A flat mica heater, 100 x 270 x 4 mm and 300 W, must be held in close contact with the side of an oven chamber, because any area that lifts away overheats. This part presses on the heater's outer face, which reaches 190 °C. Six M4 studs pass through the heater, 28 mm either side of its long centreline, at its middle and 100 mm to each side of that, and end 8 mm above its face. A washer and nut on each take 4 mm, and insulation begins where the studs end. The yearly need is 1,000, two to an oven.

Six nuts alone would press only on small spots, so the brace is a plate that covers the whole heater, 100 x 270 mm. At 2 mm thick it leaves 2 mm of stud showing above each nut and stays below the insulation.

It is cut from stainless 304, which can stay bare at 190 °C, where paint would be at risk. A flat laser-cut blank does the job; there is nothing to fold. The corners are rounded to 3 mm.

The holes are 5 mm for M4 studs. If the plate runs 30 K hotter than the wall that carries the studs, it grows by about 0.1 mm over their 200 mm span, well inside the 0.5 mm of play on each side.

The part in CadQuery (millimetres):

```python
"""Heater brace. y = 0 is the face of the oven's front panel, 155 mm from the heater's middle; z = 0 is the heater's outer face."""

import cadquery as cq

STUD_HOLE = 5
HEATER_W = 100
HEATER_L = 270
HEATER_Y = 155
BRACE_T = 2
BRACE_STUDS = [(s * 28, HEATER_Y + k * 100) for k in (-1, 0, 1) for s in (-1, 1)]

brace = (
    cq.Workplane("XY")
    .center(0, HEATER_Y)
    .rect(HEATER_W, HEATER_L)
    .extrude(BRACE_T)
    .edges("|Z")
    .fillet(3)
)
studs = cq.Workplane("XY").pushPoints(BRACE_STUDS).circle(STUD_HOLE / 2).extrude(BRACE_T)

result = brace.cut(studs)
```
